- Holds a 480 g battery, 76 wide, 84 long and 44 mm high, in a robot's trunk. The robot falls in every direction.
- Datum: the top of the base shelf, at its middle; y points rearward. The shelf has M3 threads at x = ±30, y = -8 and 31.
- Room: 100 mm wide, 54 mm high, and forward to y = -38.
- The pack goes in and out from behind, by hand. Two fingers must be able to grip its sides.
- A flat door closes the bay at y = 56, flush with the pack. It is held by two M3 thumb screws at x = ±45.5, 25.75 mm above the datum, used several times a day.
- A 3 mm foam pad in front of the pack is to be squeezed by a third.
- One for each robot, 100 a year.

Rails, lips and screw posts in one piece suit printing in nylon powder, and 100 a year is too few for a mould. Walls and floor are 2.5 mm of PA12.

Inside, the tray is 77 mm wide and 46.5 mm high. The pack slides on three rails 2 mm high, under two lips that hold it down if the robot lands upside down. The front wall stands 86 mm from the door, so 2 mm remains for the 3 mm foam, and the pack can't rattle lengthwise.

The side walls stop 18 mm short of the door, which bares the pack for two fingers. The floor runs on to the door. Rails, lips and guides begin with ramps, so the pack finds its way without looking.

The door's posts are 8 mm thick and end 0.5 mm inside the room on each side. Webs tie them to the walls. They take metal inserts, because threads in nylon wouldn't last. Four countersunk screws hold the floor and leave the pack's path clear.

CAD program (CadQuery, mm):

```python
"""Battery tray. The pack slides in from behind, up ramps, on rails and under two lips; the door presses it against a foam pad.
The walls end short of the pack, so that two fingers take it above or below the door's posts."""

import cadquery as cq

FRAME_W = 100
BATTERY, BATTERY_Y, TRAY_WALL, TRAY_SCREWS, DOOR_SCREWS = (76, 84, 44), 14, 2.5, (30, -8, 31), 45.5
TRAY_RAILS, RAIL_HIGH, TRAY_PLAY, TRAY_RAMP = (-22, 0, 22), 2, 0.5, 4.5
FINGER_ROOM = 18
DOOR_POST = 8
INSERT = (4, 4)
PAD_ROOM = 2
CLEARANCE = {3: 3.4}


def block(x0, x1, y0, y1, z0, z1):
    return cq.Workplane(origin=(x0, y0, z0)).box(x1 - x0, y1 - y0, z1 - z0, centered=False)


TRAY_BACK, TRAY_HIGH = BATTERY_Y + BATTERY[1] / 2, BATTERY[2] + RAIL_HIGH + 2 * TRAY_WALL + TRAY_PLAY
TRAY_FRONT = TRAY_BACK - BATTERY[1] - PAD_ROOM


def tray_holes():
    x, front, back = TRAY_SCREWS
    return [(s * x, y) for s in (-1, 1) for y in (front, back)]


def door_posts():
    return [(s * DOOR_SCREWS, TRAY_HIGH / 2) for s in (-1, 1)]


half, front, walls = BATTERY[0] / 2 + TRAY_PLAY, TRAY_FRONT, TRAY_BACK - FINGER_ROOM
outside, rail, lip, middle = half + TRAY_WALL, TRAY_WALL + RAIL_HIGH, TRAY_HIGH - TRAY_WALL, TRAY_HIGH / 2

posts = (
    cq.Workplane("XZ", origin=(0, TRAY_BACK, 0))
    .pushPoints(door_posts())
    .circle(DOOR_POST / 2)
    .extrude(FINGER_ROOM + 5)
)
guide = (
    cq.Workplane("XY", origin=(0, 0, middle))
    .polyline([(half, walls - 5), (DOOR_SCREWS, walls - 5), (DOOR_SCREWS, TRAY_BACK), (outside, TRAY_BACK), (half, TRAY_BACK - TRAY_RAMP)])
    .close()
    .extrude(DOOR_POST / 2 - 1, both=True)
)
lip_ramp = (
    cq.Workplane("YZ")
    .polyline([(walls - TRAY_RAMP / 2, lip), (walls, lip), (walls, lip + TRAY_WALL / 2)])
    .close()
    .extrude(half, both=True)
)
window = (
    cq.Workplane(origin=(0, BATTERY_Y - 14, middle))
    .box(2 * FRAME_W, 46, 28)
    .edges("|X")
    .fillet(6)
)

tray = (
    block(-outside, outside, front - TRAY_WALL, walls, 0, TRAY_HIGH)
    .union(block(-outside, outside, walls, TRAY_BACK, 0, TRAY_WALL))
    .union(posts)
    .union(guide)
    .union(guide.mirror("YZ"))
    .cut(block(-half, half, front, TRAY_BACK, TRAY_WALL, lip))
    .cut(block(3.5 - half, half - 3.5, front, TRAY_BACK, TRAY_WALL, TRAY_HIGH))
    .cut(lip_ramp)
)
for x in TRAY_RAILS:
    tray = tray.union(
        cq.Workplane("YZ", origin=(x, 0, 0))
        .polyline([(front, TRAY_WALL), (TRAY_BACK, TRAY_WALL), (TRAY_BACK - TRAY_RAMP, rail), (front, rail)])
        .close()
        .extrude(2, both=True)
    )

tray = (
    tray.cut(window)
    .copyWorkplane(cq.Workplane("XY", origin=(0, 0, TRAY_WALL)))
    .pushPoints(tray_holes())
    .cskHole(CLEARANCE[3], 2.24 * 3, 90)
)
inserts = (
    cq.Workplane("XZ", origin=(0, TRAY_BACK, 0))
    .pushPoints(door_posts())
    .circle(INSERT[0] / 2)
    .extrude(INSERT[1] + 2)
)

result = tray.cut(inserts)
```
